Right half of a toy puppy's body shell, under 3 mm of plush. Datum: y rearward, z up from the floor, d rightward from the joint with the left half (mm).

- Left half's 2.6 mm screws arrive at (y, z) = (-22, 55), (8, 28), (44, 82), (92.5, 73.5), (111, 52.5).
- Gearbox: side at d 17.6, with 3 × 3 pegs at (-7, 47.2), (64.3, 38.8), (63, 76).
- Leg journals, about 10 across, pass at (-7, 58) and (74, 42).
- Neck collar at (12, 82.5), leaning 16° forward: 34 across; groove 30, 5 down its axis, with a key 3 wide at front and rear, 33.6 over both.
- Upright tail shaft at y 102: journal 5.5 at z 37 to 39, waist at least 7.5 from z 40 to 59.8, then 6.3 narrowing to 5.8 at z 82. Tail pull 90 N.
- Back button: 6 mm square switch under a 9 mm cap, at (83, 79).
- Belly plate z 21 to 22.8, its battery bay 26.5 to each side; door from y 22 to 100. The door's nut lies loose on the plate at y 96.5, on the joint, in a seat open above at z 25.2.
- Hind legs' fur starts at d 41.2.
- 500,000 a year.

Everything inside has to be laid into the left half and then caught by this one, so each seat that crosses the joint is cut half into either side of it. I mould it in ABS with an even 1.8 mm wall that leans in from the joint for draft.

Five 5.4 mm bosses take the screws. Each ends in a spigot 1.2 mm past the joint, which lines the halves up. Three posts reach in to the gearbox's side and take its pegs in 3.1 mm holes with lead-ins, so it cannot shift.

Two ribs carry the tail shaft in half bores, 5.7 mm below and 6.5 mm above. Its 7.5 mm waist stops under the upper rib when the tail is pulled up. The upper bore runs on through the wall, so the shaft is also held close under the pull.

The belly is open for the battery plate. A ledge holds the plate from below and three ribs hold it from above. The leg openings are 11 mm, clear of the journals. With its plush, the side reaches 41 mm, just inside the hind legs.

The model, in build123d:

```python
"""Right torso. X is the brief's y and Y its z; Z points left from the joint, so d is -Z."""

import math
from functools import cache
from itertools import pairwise
from build123d import *

def polar(centre, radius, angle):
    return (centre[0] + radius * math.cos(math.radians(angle)), centre[1] + radius * math.sin(math.radians(angle)))


STANDING = (Align.CENTER, Align.CENTER, Align.MIN)
SIDE = Location(Plane.YZ)
NECK_AT = (12, 82.5)
NECK_LEAN = 16
HEAD = Pos(0, *NECK_AT) * Rot(90 + NECK_LEAN, 0, 0)
NECK_IN_TORSO = SIDE.inverse() * HEAD
TORSO_FORM = (  # whole torso, chest to rump, outside the plush: place along it, bottom, top, depth to right and left, fullness
    (-34, 55, 55, 0, 0, 2.4),
    (-31, 44, 65, -13, 13, 2.6),
    (-24, 38, 70, -21, 21, 3),
    (-15, 34, 74, -25, 25, 3.5),
    (-4, 29, 77, -29, 29, 3.6),
    (10, 17, 81, -35, 35, 3.7),
    (24, 8, 85, -39, 39, 3.8),
    (45, 7, 89, -41, 41, 3.8),
    (65, 7, 91, -41, 41, 3.8),
    (85, 8, 88, -40, 40, 3.8),
    (100, 13, 80, -37, 37, 3.7),
    (111, 24, 70, -31, 31, 3.4),
    (118, 34, 60, -19, 19, 2.8),
    (121, 47, 47, 0, 0, 2.4),
)
HAUNCH_FORM = (  # a hind leg, from toe to heel; its flat sole starts well ahead of the centre of mass
    (2.5, 11, 11, 0, 0, 2),
    (5, 3.5, 18, -7, 7, 2.2),
    (12, 0, 23.5, -12, 12, 2.5),
    (21, 0, 26, -14, 14, 2.5),
    (33, 0, 26, -13, 13, 2.7),
    (47, 0, 44, -13, 13, 2.7),
    (61, 0, 57, -13, 13, 2.7),
    (76, 0, 61, -13, 13, 2.7),
    (91, 0, 56, -13, 13, 2.7),
    (102, 9, 47, -11, 11, 2.6),
    (108, 28, 28, 0, 0, 2.4),
)
PLUSH = 3  # short white plush with its pile, drawn smooth
BELLY_Z = 18.6  # hem of the body skin round the battery box
WALL = 1.8
DRAFT = 0.6
SHELL_DRAFT = 1.5
LEAD_IN = 0.3
WIDE_LEAD_IN = 0.5  # where a piece goes on blind
DEEP = 70  # further from a parting plane than any shell reaches
PILOT = 2.1
BOSS = 5.4
WELL = (5.4, 8.4)  # inside, outside
WELL_FLOOR = 3
SPIGOT = 1.2
SPIGOT_SEAT = BOSS + 0.4
WELL_HOLE = 3
BOSS_CORE = (2.6, 8.8)  # across, from the parting
TORSO_SCREWS = ((-22, 55), (8, 28), (44, 82), (92.5, 73.5), (111, 52.5))
TORSO_SCALLOPS = (180, 232, 90, 48, 0)  # the way each screw's well opens
NECK_OUTSIDE = ((15.3, -8.6), (17, -7.6), (15, -5.6), (15, -4.4), (16.6, -2.8), (17, 1.9), (15, 3.9), (15, 4.5), (17, 6.5), (15.3, 7.6))
NECK_KEY = (3, 33.6)
NECK_KEYS = ((-5, 0), (4, 90))  # height and turn: for the torso, for the skull
FOIL_HOLE = 2.5
SPEAKER = (27, 2.5, 13, 2.7)  # frame and its depth, magnet and its depth
SPEAKER_AT = (44, 52, 33)
BUTTON_AT = (83, 79)  # underside of its switch
TACT = (6, 3.5, 3.5, 1.5)  # 6 x 6 tactile switch: square, high, plunger across and high
CAP = (9, 2.4, 0.5)  # across, high, over the switch
CAP_FLOOR = 1.6  # the torso holds the switch only so high
SHOULDER = (-7, 58)
HIP = (74, 42)
TAIL_Y = 102
PLAY = 0.1
RUN = 0.2  # between mouldings that turn or slide
LIMB_JOURNAL = 9.6
CASE_IN = 16
CASE_WALL = 1.6
CASE_OUT = CASE_IN + CASE_WALL
CASE_PEGS = ((-7, 47.2), (64.3, 38.8), (63, 76))
CASE_PEG = (3, 3)
TAIL_RIBS = ((37, 39), (60, 62))
TAIL_JOURNAL = 5.5
TAIL_NECK = (5.8, 6.5)  # at its top, its bearings
TAIL_LIP = 0.9  # of the upper rib, in front of its bearing
CELL_PITCH = 11.2
CELL_Z = 26.3
PLATE = (21, 1.8)  # underside, thick
BAY = (50, 6 * CELL_PITCH, 31.6)  # long, wide, up to
BAY_WALL = 1.5
PLATE_RIBS = (34, 58, 82)
HATCH = (16.2, 100.6, 27.4, 11)  # from, to, half width, corner
DOOR_SCREW = (0, 96.5)
POCKET = 2.4  # depth of the nut's seat and of the switch's


@cache
def course(rows):
    """Steps between the rows, and slopes that never overshoot them and round off both tips."""
    steps = [math.hypot(b[0] - a[0], max(abs(v - u) for u, v in zip(a[1:5], b[1:5]))) for a, b in pairwise(rows)]
    rates = [[(v - u) / step for u, v in zip(a, b)] for (a, b), step in zip(pairwise(rows), steps)]
    between = [[2 * p * q / (p + q) if p * q > 0 else 0 for p, q in zip(a, b)] for a, b in pairwise(rates)]
    first, last = ([0, *(1.15 * v for v in rate[1:])] for rate in (rates[0], rates[-1]))
    return steps, [first, *between, last]


@cache
def row_at(rows, share):
    """The row at that share of the way from tip to tip."""
    steps, slopes = course(rows)
    run, k = share * sum(steps), 0
    while k < len(steps) - 1 and run > steps[k]:
        run, k = run - steps[k], k + 1
    t, step = run / steps[k], steps[k]
    return [
        (1 + 2 * t) * (1 - t) ** 2 * a + t * (1 - t) ** 2 * step * p + t * t * (3 - 2 * t) * b + t * t * (t - 1) * step * q
        for a, b, p, q in zip(rows[k], rows[k + 1], slopes[k], slopes[k + 1])
    ]


def on_form(rows, share, turn, side):
    """A point of a form; turn runs from 0 to 180 over one side of the parting plane, from which it leans in."""
    along, low, high, below, above, power = row_at(rows, share)
    across, up = polar((0, 0), 1, turn)
    full = (abs(across) ** power + abs(up) ** power) ** (-1 / power)
    depth = full * up * (above if side > 0 else below)
    lean = math.tan(math.radians(SHELL_DRAFT)) * depth * side
    along, width = along + lean * (1 - 2 * share) ** 3, (low + high) / 2 + full * across * ((high - low) / 2 - lean)
    return Vector(along, width, depth) if rows in (TORSO_FORM, HAUNCH_FORM) else Vector(width, along, depth)


@cache
def outward(rows, share, turn, side):
    here = on_form(rows, share, turn, side)
    way = (on_form(rows, share + 0.001, turn, side) - here).cross(on_form(rows, share, turn + 0.1, side) - here)
    return way.normalized() * (-side if rows in (TORSO_FORM, HAUNCH_FORM) else side)


def rib_line(rows, share, side, inset, past, tip):
    """Half a section, moved in by inset; past carries it over the parting plane."""
    turns = range(0, 181, 10)
    axis = Vector(1, 0, 0) if rows in (TORSO_FORM, HAUNCH_FORM) else Vector(0, 1, 0)
    points = [on_form(rows, share, t, side) - outward(rows, share, t, side if t % 180 else 1) * inset for t in turns]
    if tip:
        points = [p - axis * axis.dot(p - points[0]) for p in points]
    rims = [abs(points[0].Z), abs(points[-1].Z)]
    points = [p + Vector(0, 0, side * (rims[t > 90] - past) * (1 - math.sin(math.radians(t)))) for p, t in zip(points, turns)]
    points[0], points[-1] = (Vector(p.X, p.Y, -side * past) for p in (points[0], points[-1]))
    return Edge.make_spline(points, parameters=list(turns))


@cache
def body(rows, inset=0, side=0, past=0):
    """A form as one smooth solid, or its half on one side, inset from the fur's outside."""
    length, count = sum(course(rows)[0]), 34
    start, sections = 2.5 / length, []
    for k in range(count):
        even = k / (count - 1)
        share = start + (1 - 2 * start) * (0.3 * even + 0.7 * math.sin(math.pi / 2 * even) ** 2)  # closer toward the tips
        lines = [rib_line(rows, share, s, inset, past, k in (0, count - 1)) for s in ((side,) if side else (1, -1))]
        sections.append(Wire(lines + [Edge.make_line(lines[0] @ 1, lines[0] @ 0)] if side else lines))
    return Solid.make_loft(sections)


def half_shell(rows, inset, wall, side):
    """An even wall on one side of the parting plane, with a flat rim."""
    faces, rims = [], []
    for depth in (inset, inset + wall):
        *curved, flat = sorted(body(rows, depth, side).faces(), key=lambda f: -abs(f.center().Z))
        faces, rims = faces + curved, rims + [flat.outer_wire()]
    return Solid(Shell(faces + [Face(rims[0], rims[1:])]))


def mid_wall(rows, side):
    """All that lies within the middle of a shell's wall: bosses and ribs end there."""
    return body(rows, PLUSH + WALL / 2, side, 0.5)


def post(at, across, root, end):
    """A drafted round post, or a core pin, of that size at its free end."""
    length = abs(end - root)
    return Solid.make_cone(across / 2 + length * math.tan(math.radians(DRAFT)), across / 2, length, Plane((*at, root), z_dir=(0, 0, end - root)))


def pilot(at, mouth, floor):
    """The drafted hole that a tapping screw bites into."""
    return post(at, PILOT + PLAY - 2 * abs(floor - mouth) * math.tan(math.radians(DRAFT)), mouth, floor)


def scallop(at, bearing, across, root, end):
    """A drafted post that runs out through the wall beside it."""
    more = 2 * abs(end - root) * math.tan(math.radians(DRAFT))
    ends = [Pos(*polar(at, 6, bearing), z) * Rot(0, 0, bearing) * slot_wire(12, across + m) for m, z in ((more, root), (0, end))]
    return Solid.make_loft(ends, ruled=True)


def slot_wire(long, across):
    with BuildSketch() as slot:
        SlotCenterToCenter(long, across)
    return slot.sketch.wire()


def rod(at, across, start, end):
    return Solid.make_cylinder(across / 2, abs(end - start), Plane((*at, min(start, end))))


def mouth(at, across, z, into, lead=LEAD_IN):
    """The lead-in of a round hole that starts at z and runs that way."""
    return Solid.make_cone(across / 2 + lead, across / 2 - lead, 2 * lead, Plane((*at, z), z_dir=(0, 0, into)))


def rib(x0, x1, y0, y1, root, end):
    """A drafted rib of that outline at its free end."""
    more = abs(end - root) * math.tan(math.radians(DRAFT))
    ends = [[(x0 - m, y0 - m, z), (x1 + m, y0 - m, z), (x1 + m, y1 + m, z), (x0 - m, y1 + m, z)] for m, z in ((more, root), (0, end))]
    return Solid.make_loft([Wire.make_polygon(corners) for corners in ends], ruled=True)


def screw_bosses(screws, side, wells):
    """The wells that take the screws' heads, or the bosses that they bite into."""
    return [post(at, WELL[1] if wells else BOSS, side * DEEP, 0) for at in screws]


def screw_holes(screws, side, wells, cored=True):
    if wells:
        steps = [(post, WELL[0], DEEP, WELL_FLOOR), (rod, WELL_HOLE, 0, WELL_FLOOR + 1), (rod, SPIGOT_SEAT, -1, SPIGOT)]
    else:
        steps = [(post, BOSS_CORE[0], DEEP, BOSS_CORE[1])] * cored
    pilots = [pilot(at, -side * SPIGOT, side * (BOSS_CORE[1] - 1.5)) for at in screws if not wells]
    return pilots + [shape(at, across, side * start, side * end) for at in screws for shape, across, start, end in steps]


def moulded_shell(rows, side, screws, wells, fittings=(), cored=True):
    """Half a shell under the plush, with its screw bosses and whatever else stands in it."""
    with BuildPart() as inside:
        add(screw_bosses(screws, side, wells) + list(fittings))
        add(mid_wall(rows, side), mode=Mode.INTERSECT)
    with BuildPart() as shell:
        add(half_shell(rows, PLUSH, WALL, side))
        add(inside.part)
        for at in screws:
            if not wells:
                add(rod(at, BOSS, 0, -side * SPIGOT))
            add(screw_holes([at], side, wells, cored), mode=Mode.SUBTRACT)
    return shell.part


def neck_seat(key):
    """What a shell leaves free for the neck collar and for that key on it."""
    height, turn = NECK_KEYS[key]
    with BuildPart() as seat:
        with BuildSketch():
            Polygon((0, -12), (NECK_OUTSIDE[1][0], -12), *[(r + 0.03, y) for r, y in NECK_OUTSIDE[1:-1]], (NECK_OUTSIDE[-2][0], 12), (0, 12), align=None)
        revolve(axis=Axis.Y)
        with Locations(Pos(0, height) * Rot(0, turn, 0)):
            Box(NECK_KEY[0] + PLAY, 7, NECK_KEY[1] + PLAY)
    return seat.part.rotate(Axis.Y, 180 * key)


def belly_cut(side):
    """All that lies under the torso's opening, whose edge rises 2 degrees from the parting."""
    corners = [(-2, BELLY_Z - 0.1), (DEEP, BELLY_Z + DEEP * math.tan(math.radians(2))), (DEEP, -30), (-2, -30)]
    return Solid.extrude(Face(Wire.make_polygon([(-DEEP, y, side * z) for z, y in corners])), (3 * DEEP, 0, 0))


def hatch():
    """The opening round the battery door."""
    front, rear, half, corner = HATCH
    with BuildPart() as opening:
        with BuildSketch(Plane((0, PLATE[0] + 1, 0), x_dir=(1, 0, 0), z_dir=(0, -1, 0))) as outline:
            Polygon((front, 0), (front + 0.5, -half), (rear - 0.5, -half), (rear, 0), (rear - 0.5, half), (front + 0.5, half), align=None)
            fillet(outline.vertices().filter_by(lambda v: front + 0.1 < v.X < rear - 0.1), corner)
        extrude(amount=30)
    return opening.part


side = -1

y, z = BUTTON_AT
half = TACT[0] / 2 + 0.03
fittings = [post(at, CASE_PEG[0] + 3, side * DEEP, side * (CASE_OUT + 0.05)) for at in CASE_PEGS]
fittings += [rib(TAIL_Y - TAIL_NECK[1] / 2 - TAIL_LIP, 130, low, high, side * DEEP, 0) for low, high in TAIL_RIBS]
fittings += [rib(at - 0.7, at + 0.7, sum(PLATE) + PLAY, CELL_Z + 3, side * DEEP, side * (BAY[0] / 2 + BAY_WALL + 0.6)) for at in PLATE_RIBS]
shelf = rib(y - half - 1.2, y + half + 1.2, z - 1.2, 100, side * DEEP, 0) - rib(y - half + 0.3, y + half - 0.3, z + 0.3, 101, -side, side * 32)
fittings.append(shelf - rib(y - 10, y + 10, z + CAP_FLOOR, 101, -side, side * (CAP[0] / 2 + 1)))  # for the button's switch
fittings.append(rib(0, 110, 0, PLATE[0] - 0.45, side * 34, 0) - hatch())  # ledge under the belly plate
fittings.append(rib(DOOR_SCREW[1] + 1.5, 130, sum(PLATE) + POCKET + 0.15, sum(PLATE) + POCKET + 1.35, side * DEEP, 0))  # keeps the door's nut in its seat
wells = list(zip(TORSO_SCREWS, TORSO_SCALLOPS))
if side > 0:
    fittings += [scallop(*well, WELL[1], DEEP, 0) for well in wells]
    *at, ledge = SPEAKER_AT
    fittings.append(post(at, SPEAKER[0] + 3, DEEP, ledge - SPEAKER[1]) - post(at, SPEAKER[0] + PLAY, 0, ledge) - post(at, SPEAKER[0] - 3, 0, DEEP + 1))
with BuildPart() as shell:
    add(moulded_shell(TORSO_FORM, side, TORSO_SCREWS * (side < 0), False, fittings))
    if side > 0:
        add([scallop(*well, WELL[0], DEEP, WELL_FLOOR) for well in wells], mode=Mode.SUBTRACT)
        add([rod(at, *size) for at in TORSO_SCREWS for size in ((WELL_HOLE, 0, WELL_FLOOR + 1), (SPIGOT_SEAT, -1, SPIGOT))], mode=Mode.SUBTRACT)
    add(belly_cut(side), mode=Mode.SUBTRACT)
    add(NECK_IN_TORSO * neck_seat(0), mode=Mode.SUBTRACT)
    add([post(at, CASE_PEG[0] + PLAY, side * DEEP, side * CASE_OUT) for at in CASE_PEGS], mode=Mode.SUBTRACT)
    add([mouth(at, CASE_PEG[0] + PLAY, side * (CASE_OUT + 0.05), side, WIDE_LEAD_IN) for at in CASE_PEGS], mode=Mode.SUBTRACT)
    add([rod(at, LIMB_JOURNAL + 1.4, 0, side * DEEP) for at in (SHOULDER, HIP)], mode=Mode.SUBTRACT)
    with Locations(Pos(TAIL_Y, TAIL_RIBS[0][0] - 0.6) * Rot(-90, 0, 0)):  # bearings of the tail's shaft
        Cylinder((TAIL_JOURNAL + RUN) / 2, 10, align=STANDING, mode=Mode.SUBTRACT)
    with Locations(Pos(TAIL_Y, TAIL_RIBS[1][0] - 0.6) * Rot(-90, 0, 0)):
        Cylinder(TAIL_NECK[1] / 2, 30, align=STANDING, mode=Mode.SUBTRACT)
    with Locations(Pos(y, z + CAP_FLOOR) * Rot(-90, 0, 0)):
        Cylinder(CAP[0] / 2 + 0.25, 20, align=STANDING, mode=Mode.SUBTRACT)
    with Locations(Pos(y, z - 4) * Rot(-90, 0, 0)):  # way for the button's leads
        Cylinder(FOIL_HOLE / 2, 12, mode=Mode.SUBTRACT)
    if side > 0:
        with BuildSketch(Plane.XY.offset(SPEAKER_AT[2])):  # grille
            with Locations(SPEAKER_AT[:2]):
                Circle(1.4)
                with PolarLocations(7.5, 8):
                    Circle(1.4)
        extrude(amount=10, mode=Mode.SUBTRACT)

result = shell.part
```
